- Keeps a soldering station from sliding forward out of its bay when someone pulls the iron's lead.
- The station weighs 3.8 kg and rests on feet, its case 4 mm above the base plate.
- Datum: one M4 thread in the 9.5 mm base plate. The lower front edge of the case lies 9 mm behind it; from there the front leans back at 17 degrees.
- The base plate ends 12 mm in front of the thread.
- The station's controls begin 24 mm above the plate and must stay free.
- It must come off from above with one tool, so that the station can be exchanged.
- Dry and indoors, 150 a year.

One thread and a light load call for a plain block. I mill it from aluminium, 17 x 25 x 18 mm, with the hole in the middle.

Half the 17 mm depth puts its face 8.5 mm from the thread, so there is 0.5 mm of play in front of the station and the block drops in without force. The other face ends 3.5 mm short of the plate's edge. At 18 mm high it overlaps the case by 14 mm, enough that the station can't ride over it, and it stays below the controls.

The 25 mm width gives the case's edge a broad face to bear on, which keeps the block from turning about its single screw. The M4 head is sunk 4.5 mm from above, where a key reaches it directly. The upright edges have 1 mm chamfers, as hands pass here.

The part in CadQuery (millimetres):

```python
"""Station stop."""

import cadquery as cq

CLEARANCE = {3: 3.4, 4: 4.5, 5: 5.5, 6: 6.6, 8: 9}
COUNTERBORE = {3: 6.5, 4: 8, 5: 9.5, 6: 11}
SINK = {3: 3.5, 4: 4.5, 5: 5.5, 6: 6.5}
STOP = (17, 25, 18)

stop = (
    cq.Workplane("XY")
    .box(*STOP, centered=(True, True, False))
    .edges("|Z")
    .chamfer(1)
    .faces(">Z")
    .workplane(origin=(0, 0, STOP[2]))
    .cboreHole(CLEARANCE[4], COUNTERBORE[4], SINK[4])
)

result = stop
```
